- Double gear in a servo: slows the motor's 14,800 rpm to about 3,130, then drives a wheel at about 660.
- Turns freely on a fixed 1.5 mm steel pin. Datum: the pin's axis and the thrust pad it rests on, z 0, 4 mm across.
- Input: brass pinion, 11 teeth, module 0.3, 20°, shift +0.35, 9.5 mm away, z 0 to 2.0.
- Output: wheel of 52 teeth, module 0.3, shift −0.2, on the same side and also 9.5 mm away, z 1.75 to 3.35.
- Below: deck at z −0.2, with a groove 0.5 deep round the pad out to 4 mm radius. A screw head reaches z −0.1 from 6.7 mm radius outward.
- Beside: a wall 8.15 mm from the axis, toward the input pinion.
- Above: another gear rests on this one at z 3.7.
- Stall: 9 N·mm here, 5 N on the driven wheel's teeth.
- Silicone grease; 200,000 a year.

Both meshes need nearly the same ratio, 4.73:1, so the gear has a 52-tooth wheel below and an 11-tooth pinion above. They are moulded as one piece in acetal, which runs well on steel. Both sets of teeth and the bore's pin sit in one mould half, so they share an axis.

The wheel is 16.08 mm across and passes the nearby wall with 0.11 mm to spare. Its face is 1.2 mm, enough for a force of little over 1 N. The pinion is 2.3 mm long and overhangs the driven wheel at both ends. Its +0.35 profile shift leaves 0.6 mm of wall over the bore.

A hub 8 mm across lifts the wheel 0.2 mm, clear of deck and screw head. The gate sits on the hub outside the thrust pad, where its pip runs in the groove. The bore is 1.55 mm, with a lead-in for dropping onto the pin.

CAD program (build123d, mm):

```python
"""First gear."""

import math
from build123d import *

BORE_LEAD_IN = 0.2
MOTOR_PINION, FIRST_WHEEL = (0.3, 11, 0.35), (0.3, 52, -0.2)  # the hob's finest module
FIRST_PINION = MOTOR_PINION
PRESSURE_ANGLE, ADDENDUM, DEDENDUM, THINNING, ROOT_ROUND = 20, 1, 1.25, 0.08, 0.4  # the last four in modules
FIRST_FACE = 1.2
SECOND_FACE = 1.6
GEAR_BORE = 1.55  # moulded on ground core pins
FIRST_HUB_D = 8
THRUST = 0.2
WHEEL_GAP = 0.35
FIRST_H = THRUST + FIRST_FACE + SECOND_FACE + 2 * WHEEL_GAP
UP = (Align.CENTER, Align.CENTER, Align.MIN)


def level(z):
    return Plane.XY.offset(z)


def tip_radius(teeth):
    module, count, shift = teeth
    return module * (count / 2 + shift + ADDENDUM)


def polar(radius, degrees):
    return radius * math.cos(math.radians(degrees)), radius * math.sin(math.radians(degrees))


def gear_outline(teeth, z, tooth_at=None, gap_at=None):
    """Involute teeth with round roots, a tooth or a gap centred on the given angle."""
    module, count, shift = teeth
    alpha = math.radians(PRESSURE_ANGLE)
    base, tip, root = module * count / 2 * math.cos(alpha), tip_radius(teeth), module * (count / 2 + shift - DEDENDUM)
    involute = lambda angle: math.tan(angle) - angle
    half = lambda r: math.degrees((math.pi / 2 + 2 * shift * math.tan(alpha) - THINNING) / count + involute(alpha) - involute(math.acos(min(base / r, 1))))
    foot, pitch = max(root + ROOT_ROUND * module, base), 360 / count
    middle = (foot + tip) / 2
    first = tooth_at if gap_at is None else gap_at + pitch / 2
    with BuildLine() as tooth:
        for side in (-1, 1):
            ThreePointArc(*(polar(r, side * half(r)) for r in (foot, middle, tip)))
        Line(polar(tip, -half(tip)), polar(tip, half(tip)))
        ThreePointArc(polar(foot, half(foot)), polar(root, pitch / 2), polar(foot, pitch - half(foot)))
    with BuildSketch(level(z)) as outline:
        make_face([edge.rotate(Axis.Z, first + k * pitch) for k in range(count) for edge in tooth.edges()])
    return outline.sketch


with BuildPart() as gear:
    Cone(FIRST_HUB_D / 2, FIRST_HUB_D / 2 + 0.1, THRUST, align=UP)
    extrude(gear_outline(FIRST_WHEEL, THRUST, gap_at=-90), FIRST_FACE)
    extrude(gear_outline(FIRST_PINION, THRUST + FIRST_FACE, tooth_at=-90), FIRST_H - THRUST - FIRST_FACE)
    Cylinder(GEAR_BORE / 2, FIRST_H, align=UP, mode=Mode.SUBTRACT)
    Cone(GEAR_BORE / 2 + BORE_LEAD_IN, GEAR_BORE / 2, BORE_LEAD_IN, align=UP, mode=Mode.SUBTRACT)

result = gear.part
```
